Technicians reach the shoulder bolts of a waiter robot through an opening in its chest, 240 mm wide and from 1,036 to 1,226 mm above the floor. This part closes that opening, comes off without tools, and is the coloured front of the robot's coat. The torso round the opening is a double curve. Its front lies 129 mm ahead of the body's axis at a height of 1,010 mm, 148 at 1,150 and 114 at 1,270, and its half width grows from 141 to 176 mm. The torso has three 13 mm holes backed by steel discs, 50 mm to each side of the middle at 1,245 mm and on the middle at 1,019 mm. The steel lies 3 mm below the torso's surface. The part bears only its own weight and wiping, and 300 are needed a year.

A cover that comes off by hand can be held by magnets, and the steel discs are there for them. Magnets 10 mm across and 3 mm high, bonded to its plain inside, stand in the 13 mm holes and so also keep the cover from sliding.

The cover must lie close on a double curve. It is vacuum-formed from ABS to the torso's own surface, 0.2 mm outside it, then routed to its outline and painted. A wall of 2.5 mm keeps it light, at about 0.2 kg, for three small magnets.

The outline is a smooth closed curve about 300 mm wide, from 1,003 to 1,268 mm above the floor. It laps the opening by about 30 mm at the sides and more above and below. That hides the opening's edge and leaves room for the magnets outside the opening.

The model, in build123d:

```python
"""Chest cover."""

import functools
import math
from build123d import *

THIN_WALL = 2.5
BOND = 0.2
WAIST_R = 116
WAIST_PLAY = 2
BELT_GAP = 0.5
TORSO_R = WAIST_R + WAIST_PLAY - BELT_GAP
TORSO = [(928, TORSO_R, TORSO_R, TORSO_R, 2), (950, TORSO_R, TORSO_R, TORSO_R, 2), (968, TORSO_R, TORSO_R, TORSO_R, 2), (987, 127, 122, 121, 2.1),
         (1010, 141, 129, 127, 2.25), (1050, 157, 139, 133, 2.5), (1100, 169, 146, 137, 2.7), (1150, 174, 148, 138, 2.8), (1200, 176, 142, 137, 2.85),
         (1245, 176, 127, 131, 2.8), (1270, 174, 114, 122, 2.7), (1286, 165, 105, 114, 2.5), (1303, 133, 96, 105, 2.2), (1318, 99, 91, 97, 2),
         (1334, 86, 84, 88, 2)]  # height, half width, to the front, to the back, fullness
CHEST = [(0, 1262), (40, 1265), (80, 1268), (118, 1254), (143, 1217), (150, 1172), (144, 1120), (126, 1070), (87, 1025), (45, 1007), (0, 1003)]  # half outline: x, z
FRONT = Plane.XZ  # as seen from the front; its normal points forward


def even(rows, count):
    """Rows at even steps, on curves that pass through the given ones and never overshoot them."""
    steps = [math.hypot(b[0] - a[0], max(abs(v - u) for u, v in zip(a[1:4], b[1:4]))) for a, b in zip(rows, rows[1:])]
    rates = [[(v - u) / h for u, v in zip(a, b)] for a, b, h in zip(rows, rows[1:], steps)]
    slopes = [rates[0], *([2 * p * q / (p + q) if p * q > 0 else 0 for p, q in zip(a, b)] for a, b in zip(rates, rates[1:])), rates[-1]]
    out = []
    for i in range(count):
        s, k = i * sum(steps) / (count - 1), 0
        while k < len(steps) - 1 and s > steps[k]:
            s, k = s - steps[k], k + 1
        t, h = s / steps[k], steps[k]
        out.append([(1 + 2 * t) * (1 - t) ** 2 * a + t * (1 - t) ** 2 * h * p + t * t * (3 - 2 * t) * b + t * t * (t - 1) * h * q
                    for a, b, p, q in zip(rows[k], rows[k + 1], slopes[k], slopes[k + 1])])
    return out


def oval(half, down, up, fullness, count=32):
    """Points round a superellipse whose lower and upper halves differ in height."""
    turns = [(math.cos(math.tau * k / count), math.sin(math.tau * k / count)) for k in range(count)]
    reach = [(abs(c) ** fullness + abs(s) ** fullness) ** (-1 / fullness) for c, s in turns]
    return [(half * r * c, (up if s > 0 else down) * r * s) for r, (c, s) in zip(reach, turns)]


def closed_curve(points):
    """A spline round a ring of points that keeps the ring's symmetry."""
    at = lambda k: points[k % len(points)]
    ways = [((at(k + 1) - at(k - 1)) * 8 - at(k + 2) + at(k - 2)) / 12 for k in range(len(points))]
    return Wire([Edge.make_spline(points, tangents=ways, periodic=True, parameters=list(range(len(points) + 1)), scale=False)])


def lofted(rings, depth=0.0):
    """A smooth solid through rings of points, its surface sunk by depth along the normal; the end rings stay flat."""
    axis = (rings[0][1] - rings[0][0]).cross(rings[0][len(rings[0]) // 3] - rings[0][0]).normalized()
    wires, last = [], len(rings) - 1
    for i, ring in enumerate(rings):
        below, above = rings[max(i - 1, 0)], rings[min(i + 1, last)]
        moves = [(ring[(k + 1) % len(ring)] - ring[k - 1]).cross(above[k] - below[k]).normalized() * -depth for k in range(len(ring))]
        if i in (0, last):
            mean = sum(m.dot(axis) for m in moves) / len(moves)
            moves = [m + axis * (mean - m.dot(axis)) for m in moves]
        wires.append(closed_curve([p + m for p, m in zip(ring, moves)]))
    return Solid.make_loft(wires)


def mirrored(half):
    """A symmetric face inside a smooth curve through the points of its right half, top to bottom."""
    with BuildSketch() as outline:
        with BuildLine():
            Spline(*half[::-1], tangents=((1, 0), (-1, 0)), tangent_scalars=(1, 1))
            mirror(about=Plane.YZ)
        make_face()
    return outline.face()


def frontal(face, reach=300):
    """The prism of a front-view outline, from the parting plane forward (backward if reach is negative)."""
    return Solid.extrude(FRONT * face, (0, -reach, 0))


@functools.cache
def torso_body(depth=0.0):
    return lofted([[Vector(x, y, z) for x, y in oval(half, front, back, n)] for z, half, front, back, n in even(TORSO, 40)], depth)


with BuildPart() as cover:
    add(torso_body(-BOND - THIN_WALL) & frontal(mirrored(CHEST)))
    add(torso_body(-BOND), mode=Mode.SUBTRACT)

result = cover.part
```
